Where the belt of a back-worn exoskeleton is screwed to its frame, a steel plate and four screw heads face the wearer's lower back, and this part has to keep them from being felt. The plate is an upside-down T: 22 mm wide from y = 45 down to −21, and 86 mm wide from there to −39. The M4 heads are 7.6 mm across and 2.2 mm high, at (0, 36), (0, −30) and (±34, −30). A hook-and-loop tape, 20 × 50 mm and 1 mm thick, is stuck to the plate at (0, 3) and holds the part, which is pulled off for washing and to reach the screws. It meets sweat all day; 100 a year.

A closed foam would hold the sweat here, so I use knitted spacer fabric, 5 mm thick, which lets air through and dries quickly. It is cut flat by laser, which also seals the edges against fraying, so they need no hem.

The pad is 116 × 94 mm. It covers the steel plate with 15 mm to spare at the sides, 4 mm at the top and 6 mm at the bottom, and its corners are rounded to 16 mm so that they don't dig in or peel up.

The tape holds the pad 1 mm off the plate, so the 2.2 mm screw heads would still press 1.2 mm into it and make hard spots. Four 9 mm holes clear the heads by 0.7 mm all round, and leave them 3.8 mm below the face that touches the wearer. The middle stays whole, as the loop half of the tape sits there. Adhesive alone would let go of the open knit after some sweat and washing, and the loop half would then stay on the hooks when the pad is pulled off. So this half must be of the sew-on kind, stitched to the pad all round its 20 × 50 mm edge.

The part in CadQuery (millimetres):

```python
"""Lumbar pad."""

import cadquery as cq

BELT_SCREWS = [(0, 170), (0, 104), (34, 104), (-34, 104)]
BELT_T = 5
BELT_Z = 134
LUMBAR_PAD = (-58, 58, -45, 49)

BELT_HOLES = [(x, y - BELT_Z) for x, y in BELT_SCREWS]

x0, x1, y0, y1 = LUMBAR_PAD

cushion = (
    cq.Workplane("XY")
    .center((x0 + x1) / 2, (y0 + y1) / 2)
    .rect(x1 - x0, y1 - y0)
    .extrude(BELT_T)
    .edges("|Z")
    .fillet(16)
    .faces(">Z")
    .workplane(origin=(0, 0, BELT_T))
    .pushPoints(BELT_HOLES)
    .hole(9)
)

result = cushion
```
